- What it does: takes the upper end of a coil spring that presses a robot's drive wheel to the floor, and the rubber buffer that ends the wheel's rise.
- Wall: flat upright steel, 4 mm thick, beside the spring. It ends 12 mm above the spring's upper end. Under the buffer it has an opening, from 34 to 92 mm behind the spring's axis, whose top lies 24 mm below the spring's upper end.
- Spring: 20 mm outside, axis 13 mm from the wall, pushing up with 306 N, or 385 N at full rise. A 13 mm steel peg centres it.
- Buffer: 14 x 20 mm, long side along the wall, centred 44 mm behind the spring's axis and 10 mm from the wall. It pushes up with 1.9 kN when one wheel carries its whole side of the laden robot.
- A control unit on the same wall ends 12 mm ahead of the spring's axis.
- 400 a year; indoor floors, constant small movements.

Spring and buffer push the same way on the same wall, so one flat plate takes both. It is laser-cut from 6 mm mild steel and welded to the wall along its long edge.

The plate is 26 mm wide, which carries it 3 mm past the spring. It starts 11 mm ahead of the spring's axis, just short of the control unit, and ends 2 mm behind the buffer, 67 mm in all.

That length is also the weld's length. At full rise the root carries 385 N x 13 mm + 1,850 N x 10 mm = 23.5 N m. Over 67 x 6 mm this gives 58 MPa in the plate, which leaves room for shocks.

The wall is the weaker part. It ends just above the plate, so its 4 mm take the whole load below the weld. There the levers run to the wall's middle, 2 mm behind its face: 385 N x 15 mm + 1,850 N x 12 mm = 28.0 N m. With the upright pull of 2,235 N added, this gives 165 MPa on average over 67 mm. If the strip over the opening gave no help, the 45 mm ahead of it would take everything, at 246 MPa. Mild steel yields at 235 MPa, so on that count the wall starts to bend for good even without a shock. It must be 5 mm thick, with the extra on the side away from the spring: the same count then gives 165 MPa, which leaves 42% for shocks. A thicker plate would not help.

A 13.2 mm hole holds the peg, which can then be plug-welded from above, away from the spring's seat.

The model, in build123d:

```python
"""Spring shelf. Welded to the web over the spring; its tail carries the buffer for the wheel's rise."""

from build123d import *

FRAME_T = 4
WEB_X = 130
WEB_OUT = WEB_X + FRAME_T
SPRING_X = 147
SPRING_Y = -63
SPRING_SEAT = 22
SHELF_T = 6
PEG_D = 13
BUFFER_L = 20
BUFFER_Y = -19


def block(x0, x1, y0, y1, z0, z1, mode=Mode.ADD):
    with Locations(((x0 + x1) / 2, (y0 + y1) / 2, (z0 + z1) / 2)):
        Box(abs(x1 - x0), abs(y1 - y0), abs(z1 - z0), mode=mode)


with BuildPart() as piece:
    block(WEB_OUT - SPRING_X, SPRING_X - WEB_OUT, -SPRING_SEAT / 2, BUFFER_Y + BUFFER_L / 2 + 2 - SPRING_Y, 0, SHELF_T)
    Hole(PEG_D / 2 + 0.1)

result = piece.part
```
